Between the speaker and the circuit board of a pocket voice device, a tray carries both the battery cell and the speaker; in a fall they push it toward the board with about 100 N. In mm from the speaker's back (x right, y up, z to the board): the speaker, 30 x 20 x 7, lies behind z 0 and its seal presses with 7 N; the cell is 41.5 x 30 x 6 on 0.3 tape; the board is at z 11.7, with 1.7 screws at (-23, ±13.5) and (23, -13.5), driven from behind, and 1.6 peg holes at (16, 16.7) and (-16, -16.7). A radio module 18 wide reaches down to z 8.6 across the lower side, five microphone leads cross the upper side close to the board at x 3 to 8, a USB socket, 8.94 wide, reaches z 8.4 at y 10 with its mouth at x 25.4, and cell leads on the left and speaker leads on the right must stay put during assembly. The case walls are 26 from the centre, with screw posts 6.5 across at (±20, ±20). The floor of the charging port, at x 24.5 to 25.5, has a slot 9.3 wide for the USB socket, open to the rear, which the tray must close behind the socket. 30,000 trays are made a year.

The cell must never be driven into the board's parts, so the tray stands on the board itself. Two side walls, 1.2 mm thick at the floor and 1.0 mm at the board and beside the screws, run along the cell and end on the board at z = 11.7. Between these legs they are cut down to 7.7 mm, which clears the radio module by 0.9 mm. The cell has 0.3 mm a side.

The floor is only 1 mm thick. A frame of ribs behind it, 4 mm deep, stiffens it against the seal's push and forms the speaker's pocket.

Three feet, 1.2 mm thick, take the screws; the USB socket occupies the fourth corner. Two pegs locate the tray. A guard on the left and a slotted hook on the right hold the leads, so the whole unit can be wired before it goes into the case. A tongue rises behind the USB socket and closes the gap there.

It is injection moulded in ABS, parted at the floor's back, with every wall drafted along z and no slides.

The part in CadQuery (millimetres):

```python
"""Cell tray."""

import math
import cadquery as cq

FRONT = 21.5  # from the case's seam to its front face
REAR = 9.5  # from the case's seam to its rear face
WALL = 2
RIB = 1.1
RIB_DRAFT = 0.5
LEAD_IN = 0.3  # on the end fences, the speaker's pocket and the pegs
ROOT_R = 0.4  # in the corners of the rib frame
REAR_FLOOR = WALL - REAR
RECESS = 2.5
SEAT = FRONT - RECESS
KEY_DRAFT = 1
BEZEL_T = 0.2
LENS_T = 1.5
TAPE_T = 0.1
SHELF_T, SEAT_GAP = 1, 0.05  # in the screen, which lies in front of the board: the ledge between lens and display; the gap from bezel to case
LCD_GLASS_T = 0.9
LCD_LIGHT_T = 1.1
POCKET_GAP = 0.15
CUSHION_SET = 0.65
LENS_FACE = SEAT - SEAT_GAP - BEZEL_T
SHELF = LENS_FACE - LENS_T - TAPE_T
LCD_FACE = SHELF - SHELF_T
LCD_BACK = LCD_FACE - LCD_GLASS_T - LCD_LIGHT_T
BOARD_LOBE = 25
BOARD_T = 1.2
BOARD_FACE = LCD_BACK - CUSHION_SET
BOARD_BACK = BOARD_FACE - BOARD_T
TRAY_PEGS = [(16, 16.7), (-16, -16.7)]
PEG = 1.4
PEG_POST = 2.4
USB_W, USB_H = 8.94, 3.26  # USB Type-C receptacle
USB_MOUTH, USB_Y = 25.4, 10
PORT_RAMP = 0.6
SITES = {"J3": (17, -9.2, 0)}
CLOTH_T = 0.1
SMALL_CLEAR = 1.9
SPEAKER_W, SPEAKER_H, SPEAKER_T, SPEAKER_R = 30, 20, 7, 2
GASKET_SET = 1
SPEAKER_FACE = REAR_FLOOR + CLOTH_T + GASKET_SET
CELL_W = 30
CELL_L = 41.5
CELL_GAP = 0.3
TRAY_T = 1
TRAY_WALL = 1.2
TRAY_FENCE_H = 2.8
TRAY_RIB_H = 4
TRAY_SIDE_H, TRAY_LEG_X, TRAY_END_L, TRAY_LEAD_GAP = 7.7, 16, 22, 17
TRAY_SCREW_X, TRAY_SCREW_Y, TRAY_FOOT_T, TRAY_FOOT_RIM = 23, 13.5, 1.2, 1.9
TRAY_SCREWS = [(sx * TRAY_SCREW_X, sy * TRAY_SCREW_Y) for sx, sy in ((-1, 1), (-1, -1), (1, -1))]  # the USB socket has the fourth corner
CHANNEL, HOOK_T, HOOK_L, HOOK_SLOT, GUARD_H = 23.5, 1, 4, 1, 6.7  # where leads run along the tray's ends, and what holds them there
TRAY_Z = SPEAKER_FACE + SPEAKER_T
TRAY_H = BOARD_BACK - TRAY_Z


def slope(degrees):
    return math.tan(math.radians(degrees))


def area(x, y, z=0):
    """A rectangle at height z that spans the pairs x and y."""
    center = (sum(x) / 2, sum(y) / 2, z)
    return cq.Workplane("XY", origin=center).rect(abs(x[1] - x[0]), abs(y[1] - y[0]))


def rounded(w, h, r):
    return cq.Sketch().rect(w, h).vertices().fillet(r)


def turned(places, profile):
    """Round parts along Z, from a profile of (radius, z) points."""
    part = cq.Workplane("XZ").polyline(profile).close().revolve(360, (0, 0), (0, 1)).val()
    return cq.Workplane("XY").pushPoints(places).eachpoint(lambda loc: part.moved(loc))


def posts(places, d, root, tip):
    """Drafted bosses along Z, d across at the tip and wider at the root."""
    wide = d / 2 + (tip - root) * slope(RIB_DRAFT)
    return turned(places, [(0, root), (wide, root), (d / 2, tip), (0, tip)])


def pegs(places, root, tip):
    """Locating pegs for the main board's holes, each with a lead-in."""
    wide = PEG / 2 + (tip - root) * slope(RIB_DRAFT)
    return turned(places, [
        (0, root),
        (wide, root),
        (PEG / 2 + LEAD_IN * slope(RIB_DRAFT), tip - LEAD_IN),
        (PEG / 2 - LEAD_IN, tip),
        (0, tip),
    ])


def foot_corners():
    """The inner corner of each of the tray's feet, which lie outward from there."""
    for x, y in TRAY_SCREWS:
        yield x - math.copysign(TRAY_FOOT_RIM, x), y - math.copysign(TRAY_FOOT_RIM, y)


def driver_ways():
    """From the floor's back in to the seat of each screw."""
    depth = TRAY_H - TRAY_FOOT_T
    lean = depth * slope(RIB_DRAFT)
    ways = cq.Workplane("XY")
    for x, y in foot_corners():
        x0, y0 = x - math.copysign(2 * lean, x), y - math.copysign(2 * lean, y)
        w, h = 3 * TRAY_FOOT_RIM, CELL_W / 2 + CELL_GAP + 4 * lean + 0.05 - abs(y)
        way = area((x0, x0 + math.copysign(w, x)), (y0, y0 + math.copysign(h, y)))
        ways = ways.add(way.extrude(depth, taper=RIB_DRAFT))
    return ways.vals()


def make_cell_tray():
    """The floor's back lies on z = 0, with the speaker behind it in a frame of ribs. The cell lies between two deep side walls, whose ends stand on the main board."""
    bay_x, bay_y = CELL_L / 2 + CELL_GAP, CELL_W / 2 + CELL_GAP
    length, width = 2 * (bay_x + RIB), 2 * (bay_y + TRAY_WALL)
    pocket_w, pocket_h = SPEAKER_W + 2 * POCKET_GAP, SPEAKER_H + 2 * POCKET_GAP
    post, bay = (TRAY_END_L - TRAY_LEAD_GAP) / 2, (width - pocket_h) / 2 - 2 * RIB - 0.1
    hook_y = SITES["J3"][1] + HOOK_SLOT + 0.1

    # side walls, cut down between their legs to pass over the board's parts
    tray = area((-BOARD_LOBE, length / 2), (bay_y, bay_y + TRAY_WALL)).extrude(TRAY_H, taper=RIB_DRAFT)
    tray = tray.union(
        area((-BOARD_LOBE, BOARD_LOBE), (-bay_y - TRAY_WALL, -bay_y)).extrude(TRAY_H, taper=RIB_DRAFT)
    )
    sill_x = TRAY_LEG_X - TRAY_H * slope(2 * KEY_DRAFT)
    window = (
        cq.Workplane("XZ")
        .polyline([
            (-sill_x, TRAY_SIDE_H),
            (sill_x, TRAY_SIDE_H),
            (TRAY_LEG_X, TRAY_SIDE_H + TRAY_H),
            (-TRAY_LEG_X, TRAY_SIDE_H + TRAY_H),
        ])
        .close()
        .extrude(width, both=True)
        .edges("|Y").edges("<Z")
        .fillet(TRAY_WALL)
    )
    tray = tray.cut(window)

    # floor
    usb_y = (USB_Y - USB_W / 2, USB_Y + USB_W / 2)
    hook_top = hook_y + HOOK_L / 3
    floor = (
        cq.Workplane("XY")
        .rect(length - 0.2, width - TRAY_WALL)
        .extrude(TRAY_T)
        # out to the tongue
        .union(area((bay_x - RIB, USB_MOUTH), usb_y).extrude(TRAY_T))
        # out to the guard of the cell's leads
        .union(area((-BOARD_LOBE, RIB - bay_x), (-HOOK_L / 2, HOOK_L / 2)).extrude(TRAY_T))
        # hook for the speaker's leads
        .union(area((bay_x - RIB, BOARD_LOBE), (hook_top - HOOK_L, hook_top)).extrude(TRAY_T))
        .cut(
            area((CHANNEL - HOOK_SLOT / 2, CHANNEL + HOOK_SLOT / 2), (hook_y - HOOK_L, hook_y))
            .extrude(TRAY_T)
        )
    )
    tray = tray.union(floor)

    # a tongue shuts the port's slot behind the USB socket
    tongue = (
        area((USB_MOUTH - RIB - 0.1, USB_MOUTH), usb_y, TRAY_T)
        .extrude(TRAY_H - USB_H - 0.2 - TRAY_T, taper=RIB_DRAFT)
        .faces(">Z").edges("not <X")
        .chamfer(PORT_RAMP)
    )
    tray = tray.union(tongue)

    # guard
    guard = area((-BOARD_LOBE, HOOK_T - BOARD_LOBE), (-HOOK_L / 2, HOOK_L / 2), TRAY_T)
    tray = tray.union(guard.extrude(GUARD_H - TRAY_T, taper=RIB_DRAFT))

    # end fences
    fence_x = (bay_x, length / 2 - 0.1)
    left_x = (-fence_x[1], -fence_x[0])
    end = TRAY_END_L / 2
    for x, y in ((fence_x, (-end, end)), (left_x, (-end, post - end)), (left_x, (end - post, end))):
        fence = area(x, y, TRAY_T).extrude(TRAY_FENCE_H, taper=RIB_DRAFT)
        tray = tray.union(fence.faces(">Z").edges().chamfer(LEAD_IN))

    for way in driver_ways():
        tray = tray.cut(cq.Workplane(obj=way))

    # feet
    for x, y in foot_corners():
        w, h = 2 * TRAY_FOOT_RIM - 0.1, bay_y + TRAY_WALL / 2 - abs(y)
        foot = area((x, x + math.copysign(w, x)), (y, y + math.copysign(h, y)), TRAY_H - TRAY_FOOT_T)
        tray = tray.union(foot.extrude(TRAY_FOOT_T))
    tray = tray.cut(
        cq.Workplane("XY", origin=(0, 0, TRAY_H - TRAY_FOOT_T))
        .pushPoints(TRAY_SCREWS)
        .circle(SMALL_CLEAR / 2)
        .extrude(TRAY_FOOT_T)
    )

    tray = tray.union(posts(TRAY_PEGS, PEG_POST, 0, TRAY_H))
    tray = tray.union(pegs(TRAY_PEGS, TRAY_H, TRAY_H + BOARD_T - 0.1))

    # a frame of ribs round the speaker keeps the floor flat against the gasket
    frame = (
        cq.Workplane("XY")
        .placeSketch(rounded(pocket_w + 2 * RIB, width - 0.2, RIB + ROOT_R))
        .extrude(-TRAY_RIB_H, taper=RIB_DRAFT)
    )
    side_y = (pocket_h + 2 * RIB + bay) / 2
    for y, opening in (
        (0, rounded(pocket_w + 0.1, pocket_h + 0.1, SPEAKER_R)),
        (-side_y, rounded(pocket_w, bay, ROOT_R)),
        (side_y, rounded(pocket_w, bay, ROOT_R)),
    ):
        frame = frame.cut(
            cq.Workplane("XY", origin=(0, y, -TRAY_RIB_H))
            .placeSketch(opening)
            .extrude(TRAY_RIB_H, taper=RIB_DRAFT)
        )
    rim = max(frame.faces("<Z").val().innerWires(), key=lambda wire: wire.Length())
    frame = frame.newObject(rim.Edges()).chamfer(LEAD_IN)
    return tray.union(frame)


result = make_cell_tray()
```
